- The electronics bay of a fuel cell power station is open along one side of its chassis. Close it, so that the fans pull air only through the filter.
- Measure from the wheel-end bulkhead's inner face and up from the tray floor. The other bulkhead is at 673 mm, the cover plate at 207 mm.
- Along the top runs a rail with a flat outer face, 12 mm high. At the foot, the tray's upturned flange stands 4 mm outside that face; a 4.5 mm foam strip, stuck to both panel and flange, goes between.
- Foam pads 4.5 mm thick on both bulkheads receive the ends.
- Feet of other sheet parts, 1.5 mm thick, lie on the floor below.
- A valve fitting ends 1 mm inside the rail's outer face.
- Two 6 mm drain tubes cross: at 498.5 mm, 15 up, and at 45 mm, 121 up.
- Mains and battery circuits are close by. Only light suction acts.
- 1,200 a year.

This wall holds back air and carries no weight, but it stands beside mains and battery circuits. It should insulate and not feed a fire. I use flame-retardant polycarbonate film, 0.75 mm thick, cut on a steel-rule die and taped to the rail.

Thin film matters at the foot. The tray's flange is 4 mm away, so 3.25 mm remain for the 4.5 mm foam strip. That would squeeze it by 28%, but nothing behind the film holds it there: under 0.1 N bends its foot 1.25 mm inward. A 4.5 mm strip would push the film against the valve fitting 1 mm away. So I ask the strip's designer for 3 mm, still stuck to both film and flange. That leaves 0.25 mm, which the film bends outward when its foot is pressed home with a rod from above, before the cover goes on. The strip then holds the foot clear of the fitting, and seals only by its adhesive. Every extra millimetre of panel would leave less room for it. There is no room to thicken inward either, with a valve fitting 1 mm away.

The panel is 667 mm long. Each end stops 3 mm from its bulkhead and sinks 1.5 mm into the foam pad there. It is 204.5 mm high and starts 2 mm above the floor, which clears the 1.5 mm feet and leaves 0.5 mm under the cover.

The two tube holes are 6.5 mm, close round the 6 mm tubes.

The model, in CadQuery:

```python
"""Side panel. Closes the electrics' bay, so that the fans draw through the filter, and not from the gas bay.

X runs along the panel, away from the wheel end, Y up and Z out of the bay. The origin is the middle of the face
that lies on the rail: 336.5 mm from the wheel-end bulkhead's inner face and 104.25 mm above the tray floor.
"""

import cadquery as cq

SHEET, PLATE = 1.5, 2
FLANGE = 20
TRAY_Z = -215
TRAY_Y = (-320, 356)
FLOOR = TRAY_Z + PLATE
DECK_Z = -6
BAY_H = DECK_Z - FLOOR
BAY_Y = (TRAY_Y[0] + SHEET, TRAY_Y[1] - SHEET)
RAIL_L = BAY_Y[1] - BAY_Y[0]
SHELF_Y = (-210, -16)
BAY_X = 108
SIDE_T = 0.75
SIDE_H = BAY_H - PLATE - 0.5
SIDE_GAP = 3
SIDE_L = RAIL_L - 2 * SIDE_GAP
BAFFLE_Y = SHELF_Y[0] + FLANGE
PAN = (160, 104)
PAN_AT = (BAY_X, BAFFLE_Y - SHEET - PAN[1] / 2, -44)
PAN_DRAIN = (68, -30)
PAN_SPOUT = 28
SOLENOID_PORT = 15
SOLENOIDS = [(-62, 320), (187, 180)]  # two gas valves: supply, purge
HOSE_D = 6
ELBOW_OUT = 20
DRAINS = [(SOLENOIDS[1][1], FLOOR + SOLENOID_PORT), (PAN_AT[1] + PAN_DRAIN[1], PAN_AT[2] - PAN_SPOUT - ELBOW_OUT)]  # the drain tubes' places along the chassis and up, in the chassis's own frame: purge, drip pan


panel = (
    cq.Workplane("XY")
    .box(SIDE_L, SIDE_H, SIDE_T, centered=(True, True, False))
    .edges("|Z")
    .fillet(1)
    .faces(">Z")
    .workplane(origin=(0, 0, 0))
    .pushPoints([(y - sum(BAY_Y) / 2, z - FLOOR - PLATE - SIDE_H / 2) for y, z in DRAINS])
    .hole(HOSE_D + 0.5)
)

result = panel
```
